- Closes the long recess in the outer side of a track beam, where screw heads would collect dirt and catch cables.
- Heights are from the beam's underside, lengths from its middle.
- The beam's foot ends at 30 mm and its head starts at 83 mm. Between them a ledge, from 30 to 46 mm, stands 8 mm proud of the web above it.
- On half of the beams, screw heads 6 mm high stand on that web.
- The ledge can take M4 screws. Four small clamps also press on the cover's lower edge, at −1117, −480, 93 and 748 mm.
- Blocks at the beam's joints leave 2,458 mm free.
- No load but kicks and trailing cables.
- Must be dark, for the camera.
- 160 a year.

The ledge does most of the work. A flat sheet laid on it stands 8 mm off the web and clears the 6 mm screw heads by 2 mm, so nothing has to be folded. The strip is 51 mm high, from 31 to 82 mm, which leaves 1 mm to the beam's foot and head. At 2,390 mm long it leaves 34 mm to the joint block at each end.

Five holes lie in a row at 39 mm, near the middle of the ledge, two of them close to the ends. They are 5.5 mm for M4 screws, so small errors along 2.4 m don't matter, and a button head still covers them. The clamps hold the edge between screws.

I choose 2 mm 5052 sheet, laser-cut with its holes in one pass. It is light, doesn't rust where the coating is scratched, and grows with the aluminium beam. Dark powder coat finishes it.

CAD program (OpenSCAD, mm):

```openscad
// Cover strip.

$fn = 96;

CLEARANCE_5 = 5.5;

STRIP_L = 2390;
STRIP_T = 2;
STRIP_Z = [31, 82];
STRIP_R = 2;
STRIP_SPOTS = [for (x = [-1184, -602, 130, 848, 1184]) [x, 39]];

eps = 0.01;

// A rectangle from xs[0], ys[0] to xs[1], ys[1] with rounded corners.
module oblong(xs, ys, radius) {
    translate([xs[0] + radius, ys[0] + radius])
        offset(r = radius)
            square([xs[1] - xs[0] - 2 * radius, ys[1] - ys[0] - 2 * radius]);
}

difference() {
    linear_extrude(height = STRIP_T)
        oblong([-STRIP_L / 2, STRIP_L / 2], STRIP_Z, STRIP_R);

    for (p = STRIP_SPOTS)
        translate([p[0], p[1], -eps])
            cylinder(h = STRIP_T + 2 * eps, d = CLEARANCE_5);
}
```
